Inside a drone's outrunner motor, one fixed part must hold the stator and both shaft bearings on a common axis. All heights are from its mounting face. The bearings are 25 x 37 x 7 mm and start at 6 and 39 mm; the stator has a bore of 70.06 mm, starts at 16 mm and is 33 mm high, with coils that overhang it by 4 mm outside a radius of 40 mm. The motor base offers four M4 threads on a 55 mm circle and short pilots that fit a 37 mm bore. Peak torque is 19 N m, and the rotor pulls along the axis with about 220 N. The shaft's collar turns directly above 46 mm. Cooling air and wash water pass through the motor, and 160,000 carriers are needed a year.

Coaxial seats decide this part. It is die-cast in A380 for the volume, then both bearing seats and the stator's seat are turned in one chucking, so their alignment doesn't depend on a second clamping.

A hub for the bearings stands inside a ring for the stator, joined by a 4 mm floor and four ribs. The space between stays open at the top, which keeps walls thin and lets a screwdriver reach the M4 screws. Bearing seats are 36.98 mm for a light press; a 34 mm waist between them gives each bearing a shoulder.

The stator is bonded on a 70 mm seat and rests on a step at 16 mm. Peak torque shears the bond with 19 / 0.035 = 543 N over 6,500 mm², only 0.08 MPa. Each screw takes 19 / 0.0275 / 4 = 173 N. Eight 6 mm holes in the floor pass air and drain water.

The model, in FreeCAD:

```python
"""Stator carrier. A hub for two bearings inside a ring for the stator"""

from math import cos, radians, sin, sqrt, tan

import FreeCAD as App
import Part
from FreeCAD import Vector

CORNERS = [(-1, -1), (-1, 1), (1, -1), (1, 1)]
CAST_DRAFT = 1.0
MOTOR_BOLT_R = 27.5
MOTOR_BOLTS = [(a * MOTOR_BOLT_R / sqrt(2), b * MOTOR_BOLT_R / sqrt(2)) for a, b in CORNERS]
STATOR_BORE = 70
STATOR_Z = 16
BEARING_D = 37
BEARING_W = 7
BEARING_Z = (6, 39)
BEARING_SEAT = BEARING_D - 0.02
CARRIER_H = BEARING_Z[1] + BEARING_W


def rect(x0, x1, y0, y1, z):
    return Part.makePolygon([Vector(x0, y0, z), Vector(x1, y0, z), Vector(x1, y1, z), Vector(x0, y1, z), Vector(x0, y0, z)])


def pad(x0, x1, y0, y1, z0, z1, draft):
    """Lofts a rectangle from z0 to z1; with draft it narrows toward z1."""
    inset = abs(z1 - z0) * tan(radians(draft))
    return Part.makeLoft([rect(x0, x1, y0, y1, z0), rect(x0 + inset, x1 - inset, y0 + inset, y1 - inset, z1)], True, True)


def spun(points):
    """Revolves a half section (r, z) about z."""
    wire = Part.makePolygon([Vector(r, 0, z) for r, z in points + points[:1]])
    return Part.Face(wire).revolve(Vector(0, 0, 0), Vector(0, 0, 1), 360)


CARRIER_D, CARRIER_FLOOR, CARRIER_WAIST = 74, 4, 34

b, w, s, top = BEARING_SEAT / 2, CARRIER_WAIST / 2, STATOR_BORE / 2, CARRIER_H
low = BEARING_Z[0] + BEARING_W
cast = [(21.5, top), (22.3, CARRIER_FLOOR), (32, CARRIER_FLOOR), (32.8, top)]
p = spun([(b + 0.4, 0), (b, 0.4), (b, low), (w, low), (w, BEARING_Z[1]), (b, BEARING_Z[1]), (b, top - 0.5), (b + 0.5, top), *cast,
          (s - 0.5, top), (s, top - 0.5), (s, STATOR_Z), (CARRIER_D / 2 - 0.3, STATOR_Z), (CARRIER_D / 2, 0)])

# both corners of the floor between hub and ring
floor_edges = [e for e in p.Edges if isinstance(e.Curve, Part.Circle) and abs(e.Curve.Center.z - CARRIER_FLOOR) < 0.01]
p = p.makeFillet(0.8, floor_edges)

p = p.cut(pad(-20, 20, CARRIER_D / 2 - 0.7, 50, 0, STATOR_Z + 0.4, -CAST_DRAFT))  # land of the gate

rib = pad(21, 33.2, -0.9, 0.9, 36, CARRIER_FLOOR - 1, -CAST_DRAFT)
ribs = [rib.rotated(Vector(0, 0, 0), Vector(0, 0, 1), 90 * k) for k in range(4)]
p = p.multiFuse(ribs).removeSplitter()

holes = []
for k in range(4):
    for a in (20, 70):
        angle, r = radians(90 * k + a), MOTOR_BOLT_R - 0.3
        holes.append(Part.makeCone(3, 3 + CARRIER_FLOOR * tan(radians(3)), CARRIER_FLOOR,
                                   Vector(r * cos(angle), r * sin(angle), 0)))  # air and drain holes
for x, y in MOTOR_BOLTS:
    holes.append(Part.makeCylinder(4.5 / 2, CARRIER_FLOOR + 2, Vector(x, y, -1)))

result = p.cut(holes)
Part.show(result)
```
